This part keeps 18 tapered rollers evenly spaced round a bearing's inner ring, and holds them on when the outer ring is away. It carries no bearing load. All heights are from the inner ring's back face.

- Roller axes lie at 17.5° to the bearing's axis and meet it at 93.21 mm height. Each roller reaches from 93 to 76.5 mm from that apex, and tapers from 8.12 to 6.68 mm diameter.
- The outer ring's raceway is a 20° cone with the same apex. It ends at 22.325 mm height; beyond that there is 1.5 mm of room inside 56 mm diameter.
- The inner ring has a 54 mm rib at the bottom and a 41.4 mm rib at 20 mm height, narrowing to 40.6 mm at 22.225 mm.
- Seated rollers leave a 39.9 mm circle at their small ends. They must pass the 41.4 mm rib once, then never again.

Clear both rings by 0.3 mm. It turns at up to 3,130 rpm in grease, when the outer ring turns at its full 5,500 rpm, at -30 to 120 °C. We make 200,000 a year, so cost counts.

At this volume a pressed shell is the cheap answer: soft DC01 sheet, 1.2 mm thick, blanked, drawn, punched and coined. Soft steel also lets the bars be bent, which solves the one-way passage. They are made standing 0.6 mm out at their small ends, and pressed back once the rib is through.

The shell's outside is a 19.1° cone to the rollers' apex. It lies outside the roller centres, about 1.2 mm from the outer ring. The flange's 42.8 mm hole leaves 0.95 mm to the inner ring.

Each of the 18 windows is narrower than its roller and at least 0.2 mm clear of its ends. The bars' inner edges are coined to 24° flanks, 0.12 mm off the roller. A roller can then lift 0.30 mm, which opens the circle to 40.5 mm, still 0.9 mm under the rib. The coined metal thickens the bars inward by 0.1 mm at the foot and 0.3 mm at the head.

The part in FreeCAD (millimetres):

```python
"""Cage."""

from math import cos, radians, sin, tan

import FreeCAD as App
import Part
from FreeCAD import Vector

OUTSIDE = 68.262
WIDTH, STAND_BAND = 22.225, 0.2  # 7/8 in: the cone, and the seated bearing
STAND = WIDTH + STAND_BAND / 2  # seated, from back face to back face
CUP_ANGLE = 20
CONE_ANGLE = 15
CUP_THROAT = 51.6  # the raceway's diameter in the plane of the cup's back face
APEX = STAND + CUP_THROAT / 2 / tan(radians(CUP_ANGLE))
ROLLER_TILT = (CUP_ANGLE + CONE_ANGLE) / 2
ROLLER_TAPER = (CUP_ANGLE - CONE_ANGLE) / 2
ROLLERS = 18
ROLLER_LENGTH = 16.5
LARGE_END = 93  # from the apex
SHEET = 1.2
CAGE_ANGLE = 19.1  # its outside, which also points at the apex
CAGE_TOP, CAGE_RIM = 22.8, 2.3
CAGE_HOLE = 42.8
CAGE_SHOULDER = 1.8
WINDOW_FOOT, WINDOW_HEAD = 4.75, 21.1  # 0.2 clear of a roller's ends
WINDOW_WIDE, WINDOW_NARROW = 7.5, 6.1
FLANK_ANGLE = 24  # coined on the bars' inner edges, where they touch the rollers
SIDE_PLAY = 0.12  # of a roller between the flanks, each way
COIN_BITE = 0.4  # of the coining wedges into the large ring's inner edge
SWELL_FOOT, SWELL_HEAD = 0.1, 0.3  # the metal that the wedges move thickens the bars inward
PITCH = 360 / ROLLERS

ORIGIN = Vector(0, 0, 0)
AXIS = Vector(0, 0, 1)


def ray(angle, distance):
    """(r, z) at a distance from the apex, on a line at that angle to the axis."""
    return distance * sin(radians(angle)), APEX - distance * cos(radians(angle))


def radius_at(angle, z):
    return (APEX - z) * tan(radians(angle))


def roller_radius(z):
    """At a height above the roller's large end."""
    return (LARGE_END - z) * tan(radians(ROLLER_TAPER))


def roller_plane():
    """On the roller's large end, square to its axis."""
    r, z = ray(ROLLER_TILT, LARGE_END)
    return App.Placement(Vector(r, 0, z), App.Rotation(Vector(0, 1, 0), -ROLLER_TILT))


def closed_wire(points):
    return Part.makePolygon([*points, points[0]])


def make_ring(corners):
    """A half section, revolved about z."""
    section = Part.Face(closed_wire([Vector(r, 0, z) for r, z in corners]))
    return section.revolve(ORIGIN, AXIS, 360)


def cage_wall(z, depth=0):
    """(r, z) in the cage's wall, at a depth under its outside."""
    return radius_at(CAGE_ANGLE, z) - depth / cos(radians(CAGE_ANGLE)), z


def fillet_corner(ring, corner, radius):
    """Rounds the circular edge that runs through a corner of the half section."""
    r, z = corner
    edges = [
        edge
        for edge in ring.Edges
        if isinstance(edge.Curve, Part.Circle)
        and abs(edge.Curve.Radius - r) < 1e-5
        and abs(edge.Curve.Center.z - z) < 1e-5
    ]
    return ring.makeFillet(radius, edges)


def make_dish():
    outer_corner = cage_wall(CAGE_TOP)
    inner_corner = cage_wall(CAGE_TOP - SHEET, SHEET)
    dish = make_ring([
        cage_wall(CAGE_RIM, SHEET),
        cage_wall(CAGE_RIM),
        outer_corner,
        (CAGE_HOLE / 2, CAGE_TOP),
        (CAGE_HOLE / 2, CAGE_TOP - SHEET),
        inner_corner,
    ])
    dish = fillet_corner(dish, outer_corner, CAGE_SHOULDER)
    return fillet_corner(dish, inner_corner, CAGE_SHOULDER - SHEET)


def window_outline():
    """(y, z), as punched."""
    side = [(WINDOW_WIDE / 2, WINDOW_FOOT), (WINDOW_NARROW / 2, WINDOW_HEAD)]
    return [*side, *[(-y, z) for y, z in reversed(side)]]


def flank(along, out):
    """(x, y) on a coined flank, at a height along the roller and a distance outside its axis."""
    angle = radians(FLANK_ANGLE)
    return out, (roller_radius(along) + SIDE_PLAY) / cos(angle) - out * tan(angle)


def wedge_outline(along):
    side = [flank(along, out) for out in (-SHEET / 4, 2 * SHEET)]
    return [*[(x, -y) for x, y in side], *reversed(side)]


def coin_reach():
    """The radius over the coining wedges, which enter along the axis through the large ring."""
    return cage_wall(WINDOW_FOOT, SHEET)[0] + COIN_BITE


def coining_wedge():
    """Its two sides are the flanks of one window."""
    start, end = -2 * SHEET, ROLLER_LENGTH + SHEET
    reach = Part.makeCylinder(coin_reach(), WINDOW_HEAD).rotated(ORIGIN, AXIS, 180)
    plane = roller_plane()
    outlines = [
        closed_wire([plane.multVec(Vector(x, y, along)) for x, y in wedge_outline(along)])
        for along in (start, end)
    ]
    return Part.makeLoft(outlines, True, True).common(reach)


punch = Part.Face(closed_wire([Vector(0, y, z) for y, z in window_outline()])).extrude(Vector(OUTSIDE / 2, 0, 0))
window = coining_wedge().fuse(punch).removeSplitter()

swell = ((WINDOW_FOOT, SWELL_FOOT), (WINDOW_FOOT, -SHEET / 2), (WINDOW_HEAD, -SHEET / 2), (WINDOW_HEAD, SWELL_HEAD))
cage = make_dish().fuse(make_ring([cage_wall(z, SHEET + depth) for z, depth in swell]))  # the windows leave it on the bars only
for i in range(ROLLERS):
    cage = cage.cut(window.rotated(ORIGIN, AXIS, i * PITCH))

result = cage.removeSplitter()
Part.show(result)
```
